This part ends a drone's removable arm and plugs into a socket on the body; 300 a year are needed for rotors of one hand. Measured inward from the socket's rim, the 40 mm bore is 45 mm deep, two slots 3.2 mm wide, on top and 120 degrees round, run 23 mm in, and an O-ring that seals on a 40 mm plug lies at 37.5 to 39.5 mm. Outside the rim, a threaded collar with a 40.8 mm opening and a 46.4 mm bore must pull the part against the rim, its pressing face ending 5 mm out; the arm is a tube with a 38 mm bore, and an electrical plug 35.6 mm across sits inside. The rotor lifts 93 N at 447 mm from the rim, in rain.

The joint must take 93 N × 447 mm = 42 N m without play and be pulled apart often, so I turn it from 7075-T6.

A 39.94 mm nose, 42 mm long, fits the socket and reaches past the O-ring. Its first 1.5 mm tapers at 20 degrees so the ring is not cut. The 45.6 mm flange is 5 mm thick and fills the space between rim and collar. Behind it a 37.7 mm tail goes 60 mm into the arm, with 0.15 mm for adhesive and a cross hole for rivets.

A 35.8 mm bore runs right through for the plug and its wires. It leaves a 2.07 mm wall in the nose but only 0.95 mm in the tail, where bending beside the flange gives about 42 MPa. Two 3 mm holes, 20 mm inside the rim and 120 degrees apart, take dowels for the slots. A 2.5 mm hole on the underside of the tail drains the arm.

The model, in CadQuery:

```python
"""Spigot. z = 0 is the socket's rim, z runs out along the arm and -x is up; key angles run anticlockwise, seen from the arm.
BARREL_TO (the rim), KEY_AT, WEEP_AT and RIVET_AT are measured from the drone's centre."""

import math
import cadquery as cq

BARREL_TO = 355
SOCKET_BORE = 40
KEY_D = 3
KEY_AT = 335
KEY_ANGLES = {-1: (0, 120), 1: (0, 160)}  # from the top, by the rotor's hand: an arm of the other hand stops on the socket's rim
NOSE_L, FLANGE_D, FLANGE_T, SPIGOT_TAIL, SPIGOT_BORE = 42, 45.6, 5, 60, 35.8
NOSE_LEAD, NOSE_LEAD_ANGLE = 1.5, 20  # enters the O-ring
WEEP_AT, WEEP_D = 368, 2.5  # drains the arm at its lowest point
ARM_D, ARM_WALL = 40, 1
RIVET_AT = 412
RIVET_HOLE = 3.3
BOND_PLAY = 0.3  # in the raw bore of a tube
NOSE_D, TAIL_D = SOCKET_BORE - 0.06, ARM_D - 2 * ARM_WALL - BOND_PLAY
SPIGOT_OUT = [(NOSE_D - 2 * NOSE_LEAD * math.tan(math.radians(NOSE_LEAD_ANGLE)), -NOSE_L), (NOSE_D, NOSE_LEAD - NOSE_L), (NOSE_D, 0), (FLANGE_D, 0), (FLANGE_D, FLANGE_T),
              (TAIL_D, FLANGE_T), (TAIL_D, FLANGE_T + SPIGOT_TAIL)]
SPIGOT_IN = [(SPIGOT_BORE, FLANGE_T + SPIGOT_TAIL), (SPIGOT_BORE, -NOSE_L)]

spin = -1

spigot = (
    cq.Workplane("XZ")
    .polyline([(d / 2, z) for d, z in SPIGOT_OUT + SPIGOT_IN])
    .close()
    .revolve(360, (0, 0, 0), (0, 1, 0))
)
# the flange's rims, the bore's ends and the tail's end
spigot = spigot.edges(cq.selectors.RadiusNthSelector(-1)).chamfer(0.3)
spigot = spigot.edges(cq.selectors.RadiusNthSelector(0)).chamfer(0.3)
spigot = spigot.faces(">Z").edges(cq.selectors.RadiusNthSelector(-1)).chamfer(0.4)

key = cq.Workplane("YZ", origin=(0, 0, KEY_AT - BARREL_TO)).circle(KEY_D / 2).extrude(-ARM_D)
for angle in KEY_ANGLES[spin]:
    spigot = spigot.cut(key.rotate((0, 0, 0), (0, 0, 1), angle))

weep = cq.Workplane("YZ", origin=(0, 0, WEEP_AT - BARREL_TO)).circle(WEEP_D / 2).extrude(ARM_D)
rivets = cq.Workplane("XZ", origin=(0, 0, RIVET_AT - BARREL_TO)).circle(RIVET_HOLE / 2).extrude(ARM_D, both=True)

result = spigot.cut(weep).cut(rivets)
```
